Design the inner section of a drone's folding arm, which carries a rotor's lift of up to 145 N, acting 709 mm from the section's inner end, into the body. From that end, the body's socket of 40.2 mm bore holds it for 90 mm, with M3 screws coming from above and below at 7 and 55 mm; at 230 mm it meets the shoulder of a hinge half, whose shank will be made to fit inside it and is fixed all round 18 mm short of that shoulder. A locking sleeve of 40.6 mm bore slides along the outside, power leads run through the inside, spray and fertiliser reach it, and 18,000 are needed a year.

Both the socket and the sliding sleeve want a smooth round outside of 40 mm, so this is a plain length of 6061 tube, sawn to 230 mm, drilled in a jig and anodised against fertiliser.

The greatest bending is at the socket's mouth: 145 N x 619 mm = 90 N m. With a 37 mm bore that gives 53 MPa, and about as much across the rivet holes, well within the alloy.

The 1.5 mm wall is set by the fastenings. Nothing may stand proud, so every hole is countersunk. The four rivet holes for the hinge shank, 3.3 mm at 90 degrees to each other, have sinks 1 mm deep; a 1 mm wall would be left with a knife edge. The four holes for the body's screws are 5 mm and take countersunk M3 rivet nuts, since the wall is too thin to tap.

CAD program (build123d, mm):

```python
"""Inner arm. z runs outward from its inner end, x upward."""

from build123d import *

RIVET_D = 5
RIVET_SINK = 6.7
RING_RIBS = (122, 146, 170)
ROOT_SCREWS = (RING_RIBS[0], RING_RIBS[2])
INNER_D, INNER_BORE, INNER_FROM, INNER_LONG = 40, 37, 115, 230
FOLD_R = 365
ARM_RIVET_X, ARM_RIVET_D, ARM_RIVET_HEAD, ARM_RIVET_ANGLES = -38, 3.3, 5.3, (0, 90, 180, 270)  # flush, since the sleeve slides over them
CUT = Mode.SUBTRACT


def outline(points, plane=Plane.XY, radius=0):
    """Sketch: a polygon with rounded corners."""
    points = [tuple(p)[:2] for p in points]
    if sum(a[0] * b[1] - a[1] * b[0] for a, b in zip(points, points[1:] + points[:1])) < 0:
        points.reverse()
    with BuildSketch(plane) as sketch:
        Polygon(*points, align=None)
        if radius:
            fillet(sketch.vertices(), radius)
    return sketch.sketch


def sunk_holes(tube_d, holes, d, sink):
    """Feature: countersunk holes at (height, angle) in the wall of a tube along z."""
    drill = Solid.revolve(outline([(4, 0), (4, d / 2), ((tube_d - sink + d) / 2, d / 2), (tube_d / 2 + 1, sink / 2 + 1), (tube_d / 2 + 1, 0)], Plane.XZ).face(), 360, Axis.X)
    for z, angle in holes:
        add(Pos(0, 0, z) * Rot(0, 0, angle) * drill, mode=CUT)


def tube(d, bore, length, holes=()):
    """A length of tube along z, with holes for rivet nuts."""
    with BuildPart() as part:
        with BuildSketch():
            Circle(d / 2)
            Circle(bore / 2, mode=CUT)
        extrude(amount=length)
        sunk_holes(d, holes, RIVET_D, RIVET_SINK)
    return part.part


INNER_HOLES = [(x - INNER_FROM, a) for x in ROOT_SCREWS for a in (0, 180)]
SHANK_HOLES = [(FOLD_R + ARM_RIVET_X - INNER_FROM, a) for a in ARM_RIVET_ANGLES]

with BuildPart() as part:
    add(tube(INNER_D, INNER_BORE, INNER_LONG, INNER_HOLES))
    sunk_holes(INNER_D, SHANK_HOLES, ARM_RIVET_D, ARM_RIVET_HEAD)

result = part.part
```
